Each belt in a robot's arm runs past a tensioning roller, and we need the piece that holds the roller, lets it be adjusted and then locks it.

The roller's bearing has a 6 mm bore and is 8.5 mm wide. Its inner ring is 9 mm across, and the parts outside it are set back 0.3 mm. It stands on a 3 mm high spacer with a 6.2 mm bore, which stands on the link's floor. That floor is aluminium, 3.5 mm thick, and can be threaded. The roller's centre must shift by 1 mm to either side. Everything is worked from above, through a 14 mm opening in one of the links, centred over the roller's middle position, and must stay below a cover 15.5 mm over the floor. At peak torque the belt presses the roller sideways with about 40 N. 400 a year.

An eccentric does the adjusting and locking in one piece. The shank is 5.99 mm to suit the bearing, and the hole for an M2.5 screw lies 1 mm off its centre. Turning the bush about that screw swings the roller 1 mm either way. Tightening the screw then locks it.

The head is a hexagon 8 mm across flats, which a socket can reach through the opening. At full swing the hexagon's centre is 1.4 mm off the opening's, so the socket may be no more than 11 mm across outside; a common one of about 12 mm must be turned down. The head is 1.5 mm thick and bears on the bearing's inner ring. The shank ends 0.2 mm above the floor, so the screw clamps ring and spacer and not the bush itself. With the screw's head on top, the stack is 14.4 mm high.

The eccentric hole leaves only about 0.6 mm of wall on one side, which is why I use 303 stainless. The bush is turned and parted off; hexagon and hole are then milled.

CAD program (CadQuery, mm):

```python
"""Idler bush. Turned by its hexagon about the eccentric hole, it tensions the belt; the screw then clamps it."""

import math

import cadquery as cq

CLEARANCE = {2: 2.2, 2.5: 2.7, 3: 3.4, 4: 4.5, 6: 6.6}
SLIP = 0.01  # a clamped ring slides on its journal (g6)
NIP = 0.2
IDLER_H = 8.5
IDLER_LIFT = 3
ECCENTRIC = 1

IDLER_TOP = IDLER_LIFT + IDLER_H
BUSH_TOP = IDLER_TOP + 1.5

hexagon = (
    cq.Workplane("XY", origin=(0, 0, IDLER_TOP))
    .polygon(6, 8 / math.cos(math.pi / 6))
    .extrude(BUSH_TOP - IDLER_TOP)
)

result = (
    cq.Workplane("XY", origin=(0, 0, NIP))
    .circle((6 - SLIP) / 2)
    .extrude(IDLER_TOP - NIP)
    .faces("<Z")
    .chamfer(0.3)
    .union(hexagon)
    .faces(">Z")
    .workplane(origin=(ECCENTRIC, 0, 0))
    .hole(CLEARANCE[2.5])
)
```
